The first gear after the motor in a small toy drive: it takes the worm's motion and passes it to the next wheel. Each product has five, so 500,000 a year.

Datum: the gear's own axis; z = 0 is the back of its worm wheel.

- Worm: single start, module 0.5, 5.8 mm pitch diameter. Its axis crosses 10.75 mm away at z = 0.8. One turn of the gear takes 32 turns of the worm.
- Next wheel: 32 teeth, module 0.5, profile shift −0.3, on a parallel pin 10.5 mm away. It lies between z = 2.8 and 4.4 and turns 3.2 times slower.
- It runs free on a fixed 2 mm steel pin, between a boss at z = −0.4 and another gear at z = 5.4.
- Speed 375 rpm; torque about 6 mN m at overload, before friction. Greased, indoors.

The ratios and centre distances fix the teeth: 32 for the worm, and 10 for the pinion, since 0.5 × (32 + 10) / 2 = 10.5 mm.

Both are moulded as one piece in acetal, which runs well on steel and against itself with a little grease. At overload the pinion's teeth carry only 6.1 / 2.5 = 2.4 N, so a wheel 1.6 mm thick is ample. The pinion is 3.6 mm long and spans the whole width of the next wheel.

A 10-tooth pinion is thin at its roots. A profile shift of +0.3 thickens them and matches the wheel's −0.3, so the centre distance stays at 10.5 mm. All roots are fully rounded.

The bore is 2.08 mm, because more play on the pin would take these small teeth out of mesh. A 4 mm stub, 0.2 mm high, keeps the wheel's face off the boss, and the gear has 0.4 mm of end play in all. The teeth are straight, so the gear leaves the mould without turning. The wheel's face has three dimples.

The part in FreeCAD (millimetres):

```python
"""Brown gear."""

import math
import FreeCAD as App
import Part
from FreeCAD import Vector

FINE_MODULE = 0.5
WHEEL_TEETH = 32
PINION_TEETH = 10
SHIFT, DEDENDUM, BACKLASH = 0.3, 1.25, 0.15  # in modules; a pair's backlash comes off the wheel
GEAR_BORE = 2.08
WHEEL_T = 1.6
PINION_L = 3.6
STUB = 0.2


def polar(r, angle):
    return Vector(r * math.cos(math.radians(angle)), r * math.sin(math.radians(angle)), 0)


def pin(place, d, start, end):
    """Straight steps and pegs, short holes, and the holes for steel pins."""
    return Part.makeCylinder(d / 2, abs(end - start), place + Vector(0, 0, min(start, end)))


def gear(module, teeth, shift):
    """A 20 degree involute gear with full round roots and a tooth on +x."""
    pitch, slope = module * teeth / 2, math.radians(20)
    base = pitch * math.cos(slope)
    tip, root = pitch + module * (1 + shift), pitch - module * (DEDENDUM - shift)
    involute = lambda r: math.tan(math.acos(min(base / r, 1))) - math.acos(min(base / r, 1))
    thick = module * (math.pi / 2 + 2 * shift * math.tan(slope) - BACKLASH * (1 - shift / SHIFT) / 2)
    half = lambda r: math.degrees(thick / 2 / pitch + involute(pitch) - involute(r))
    foot = max(base, root + module / 2)
    knee = (2 * foot + tip) / 3
    edges = []
    for k in range(teeth):
        at, to = 360 * k / teeth, 360 * (k + 1) / teeth
        rising = [polar(r, at - half(r)) for r in (foot, knee, tip)]
        falling = [polar(r, at + half(r)) for r in (tip, knee, foot)]
        edges.append(Part.Arc(*rising).toShape())
        edges.append(Part.LineSegment(rising[-1], falling[0]).toShape())
        edges.append(Part.Arc(*falling).toShape())
        edges.append(Part.Arc(falling[-1], polar(root, (at + to) / 2), polar(foot, to - half(foot))).toShape())
    return Part.Face(Part.Wire(edges))


def compound_gear(dimples):
    wheel = gear(FINE_MODULE, WHEEL_TEETH, -SHIFT).extrude(Vector(0, 0, WHEEL_T))
    pinion = gear(FINE_MODULE, PINION_TEETH, SHIFT).extrude(Vector(0, 0, PINION_L))
    pinion.translate(Vector(0, 0, WHEEL_T))
    part = wheel.fuse(pinion).fuse(pin(Vector(0, 0, 0), 4, 0, -STUB))
    for k in range(dimples):
        part = part.cut(pin(polar(4.8, 360 * k / dimples), 2.2, 0, 0.4))
    return part.cut(pin(Vector(0, 0, 0), GEAR_BORE, -STUB, WHEEL_T + PINION_L))


def make_brown_gear():
    return compound_gear(3)


result = make_brown_gear()
Part.show(result)
```
